- A robot vacuum feels walls with a sprung plastic bar along its nose. This piece lies inside the bar and carries a knock in the middle out to a switch at each end.
- Datum: the middle of the bar.
- Two springs push the bar out at 123.3 to either side. Together they resist with 2.6 N at first and about 5.3 N when the bar is fully in.
- The bar travels 2 mm. At 5.3 N in the middle, this piece alone must bow by less than that.
- Room: a straight channel, open to the rear and below, 3.2 deep and 4.5 high. The springs' coils begin at 121.3 to either side.
- Damp dust and floor cleaner get in.
- Yearly need: 100,000.

Stiffness decides this piece, and the channel limits the depth to 3.2 mm. A 3 mm square bar has a second moment of area of 3⁴/12 = 6.75 mm⁴. Over 240 mm, in steel, 5.3 N in the middle bows it by 5.3 × 240³ / (48 × 193,000 × 6.75) = 1.2 mm, which leaves travel for the switches. The same bar in aluminium would bow 3.3 mm and use up the whole stroke.

At 240 mm long it ends 1.3 mm short of each spring.

The section is a stock size, so the piece is sawn from square bar and has no holes or bends. Being square, it can't go in the wrong way round. Stainless 304 needs no plating, so the sawn ends don't rust in damp dust.

CAD program (CadQuery, mm):

```python
"""Bar stiffener. It carries a knock in the middle of the bar out to both switches."""

import cadquery as cq

STIFFENER, STIFFENER_X = 3, 120

stiffener = cq.Workplane("XY").box(STIFFENER, STIFFENER, 2 * STIFFENER_X)

result = stiffener
```
